This is the base of a 2.5 kg laboratory syringe pump, and we need 400 a year. Measure from the bench and from the centre of the pump's front face, with y to the rear. The analyser's four M4 screws come from above at x ±44, y 3 and 49. An upright body stands on the base 10 mm up, with M4 screws from below at (±26, 8) and Ø2 dowels at (±16, 2); four Ø9 posts for the motor stand at (±23, 26) and (±23, 37.5), also on M4 screws from below. A cross bar meets the front edge at y −5, with M4 screws at x ±28 and Ø3 dowels at x ±10, all 5 mm up. Two motor screws with 9 mm washers must be reached from below at (±23.6, 48.7), and two bump stops may land on top at x ±39, y −1 to 6.

The base locates three neighbours and has to sit flat, so I mill it from 10 mm 6061-T6 plate, 100 × 62 mm.

- **Weight:** three pockets, 7 mm deep from below, take out about 41 g and leave a 3 mm skin. They begin at y 9 and 13, so the metal under the bump stops stays solid. Lands 14.5 mm wide between them carry the post screws.
- **Screws from below** are countersunk, so nothing stands proud of the bench face. The analyser's screws sit in Ø7.5 counterbores from above.
- **Front edge:** the M4 threads stop at 8.3 mm, so that their drill ends short of the body screws' holes at y 8. The Ø3 dowels are pressed in here.
- **Motor screws:** two Ø10 through holes pass key, screw and 9 mm washer.

CAD program (CadQuery, mm):

```python
"""Foot plate."""

import math
import cadquery as cq

SCREW_Y = 20  # axis of the lead screw
LEAD_IN = 0.3
SIDES = (-1, 1)
THREAD_PITCH = {2: 0.4, 2.5: 0.45, 3: 0.5, 4: 0.7}
CLEARANCE = {2: 2.4, 2.5: 2.9, 3: 3.4, 4: 4.5}
COUNTERBORE_D, COUNTERBORE_DEPTH = 7.5, 4.2  # for an M4 head or an M3 washer
SINK = 0.1  # a countersunk head lies this far below its face
DRILL_ANGLE = 140
DOWEL_L = 10
SMALL_DOWEL_L = 8
PRESS_HOLE = 2.98
SMALL_SLIP_HOLE = 2.02
DOWEL_DEPTH, SMALL_DOWEL_DEPTH = DOWEL_L / 2 + 1, SMALL_DOWEL_L / 2 + 1
FOOT_T, FOOT_W, FOOT_FRONT, FOOT_BACK, FOOT_R = 10, 100, -5, 57, 5
MOUNT_HOLES = [(s * 44, y) for s in SIDES for y in (3, 49)]
FOOT_SCREW_X, FOOT_SCREW_THREAD = 28, 8.3
FOOT_DOWEL_X = 10
FOOT_POCKET_DEPTH, FOOT_POCKET_R = 7, 5.5
WEB_T = 4
BODY_T, RIB_IN, RIB_OUT = 12, 22, 30
BODY_SCREWS = [(s * (RIB_IN + RIB_OUT) / 2, (WEB_T + BODY_T) / 2) for s in SIDES]
BODY_DOWELS = [(s * 16, WEB_T / 2) for s in SIDES]
POSTS = [(s * 23, y) for s in SIDES for y in (26, 37.5)]
BELT_PITCH = 3
BELT_L = 180
MOTOR_TEETH = 20
SCREW_TEETH = 30
MOTOR_PULLEY_R, SCREW_PULLEY_R = (n * BELT_PITCH / math.tau for n in (MOTOR_TEETH, SCREW_TEETH))
FREE_RUN = (BELT_L - math.pi * (MOTOR_PULLEY_R + SCREW_PULLEY_R)) / 2
BELT_CENTRES = round(FREE_RUN - (SCREW_PULLEY_R - MOTOR_PULLEY_R) ** 2 / (2 * FREE_RUN), 1)
MOTOR_Y = SCREW_Y + BELT_CENTRES
MOTOR_HOLES = 47.14
ACCESS_D = 10
FOOT_ACCESS = [(s * MOTOR_HOLES / 2, MOTOR_Y - MOTOR_HOLES / 2) for s in SIDES]


def oblong(width, y0, y1, height, x=0):
    """A block standing on the XY plane."""
    return cq.Workplane(origin=(x, (y0 + y1) / 2, 0)).rect(width, y1 - y0).extrude(height)


def point_length(d):
    return d / 2 / math.tan(math.radians(DRILL_ANGLE / 2))


def tap_drill(d):
    return round(d - THREAD_PITCH[d], 2)


def drill_depth(d, thread):
    """Full-diameter depth of the drilled hole under a blind thread."""
    return round(thread + 2 * THREAD_PITCH[d], 1)


def countersink_d(d):
    return 2.24 * d + 2 * SINK  # ISO 10642


def bore(*steps, mouth=0):
    """A blind drilled hole down from the origin, in steps of (diameter, depth), with a chamfered mouth and a point."""
    rim, top = [(0, 0)], 0
    if mouth:
        rim, top = [(0, 0), (steps[0][0] / 2 + mouth, 0)], mouth
    for d, depth in steps:
        rim, top = rim + [(d / 2, -top), (d / 2, -depth)], depth
    rim.append((0, -top - point_length(steps[-1][0])))
    return cq.Workplane("XZ").polyline(rim).close().revolve(360, (0, 0, 0), (0, 1, 0)).val()


def tapped(d, thread):
    return bore((d, thread), (tap_drill(d), drill_depth(d, thread)))


def dowel_hole(d, depth):
    return bore((d, depth), mouth=LEAD_IN)


top = cq.Workplane("XY", origin=(0, 0, FOOT_T))
bottom = cq.Workplane(cq.Plane(origin=(0, 0, 0), xDir=(1, 0, 0), normal=(0, 0, -1)))  # its y axis points to the front
front = cq.Workplane("XZ", origin=(0, FOOT_FRONT, FOOT_T / 2))

foot = (
    oblong(FOOT_W, FOOT_FRONT, FOOT_BACK, FOOT_T)
    .edges("|Z and >Y")
    .fillet(FOOT_R)
    .faces(">Z")
    .edges()
    .chamfer(LEAD_IN)
)

pockets = [
    oblong(32, 9, 52, FOOT_POCKET_DEPTH),
    *(oblong(16, 13, 41, FOOT_POCKET_DEPTH, s * 38.5) for s in SIDES),
]
for pocket in pockets:
    foot = foot.cut(pocket.edges("|Z").fillet(FOOT_POCKET_R))

small_dowel = dowel_hole(SMALL_SLIP_HOLE, SMALL_DOWEL_DEPTH)
foot_screw = tapped(4, FOOT_SCREW_THREAD)
foot_dowel = dowel_hole(PRESS_HOLE, DOWEL_DEPTH)

result = (
    foot.copyWorkplane(top)
    .pushPoints(MOUNT_HOLES)
    .cboreHole(CLEARANCE[4], COUNTERBORE_D, COUNTERBORE_DEPTH)
    .copyWorkplane(bottom)
    .pushPoints([(x, -y) for x, y in POSTS + BODY_SCREWS])
    .cskHole(CLEARANCE[4], countersink_d(4), 90)
    .copyWorkplane(top)
    .pushPoints(FOOT_ACCESS)
    .hole(ACCESS_D)
    .copyWorkplane(top)
    .pushPoints(BODY_DOWELS)
    .cutEach(lambda loc: small_dowel.moved(loc), True)
    .copyWorkplane(front)
    .pushPoints([(s * FOOT_SCREW_X, 0) for s in SIDES])
    .cutEach(lambda loc: foot_screw.moved(loc), True)
    .copyWorkplane(front)
    .pushPoints([(s * FOOT_DOWEL_X, 0) for s in SIDES])
    .cutEach(lambda loc: foot_dowel.moved(loc), True)
)
```
